A piston rod turns an artificial thumb through this link. It joins a 2.5 mm steel pin in the rod's fork to a matching pin on the thumb's crank, 22 mm away centre to centre, and both forks are 2.5 mm wide. With the thumb shut, the rod's pin is drawn 3.7 mm into the cylinder's 6 mm rod hole, and the link has to follow it there. It swings from 3° on one side of the rod's line to 7° on the other while the crank turns 80°, and pulls with up to 243 N. It should last a million grips without regular oiling. Twenty a year.

The rod hole settles the section. A strip 5 mm wide and 2 mm thick has a diagonal of 5.4 mm, so it enters the 6 mm hole with a little room to tilt. The 2 mm thickness also leaves 0.25 mm on each side in the forks.

The pins are fixed in their forks, so the link is the bearing. Phosphor bronze runs on steel pins with little lubrication and saves fitting bushes, for which there is no room. The pressure on each pin is 243 / (2.5 x 2) = 49 MPa, at a slow swing of about 10° at the rod and just over 70° at the crank. The metal beside each hole, 2.45 x 2 mm in all, sees 50 MPa.

I laser-cut the round-ended outline from sheet, then drill and ream both holes to 2.55 mm in one jig, which fixes the 22 mm between them. Tumbling takes off the edges.

CAD program (CadQuery, mm):

```python
"""Thumb link. Slim enough to follow the rod into the cylinder's nose."""

import cadquery as cq

SLIP = 0.05  # clearance of the holes on their pins
LINK_L = 22
LINK_W = 5
LINK_T = 2
PIN_D = 2.5

link = (
    cq.Workplane("XY")
    .center(LINK_L / 2, 0)
    .slot2D(LINK_L + LINK_W, LINK_W)
    .extrude(LINK_T)
    .cut(
        cq.Workplane("XY")
        .pushPoints([(x, 0) for x in (0, LINK_L)])
        .circle((PIN_D + SLIP) / 2)
        .extrude(LINK_T)
    )
)

result = link
```
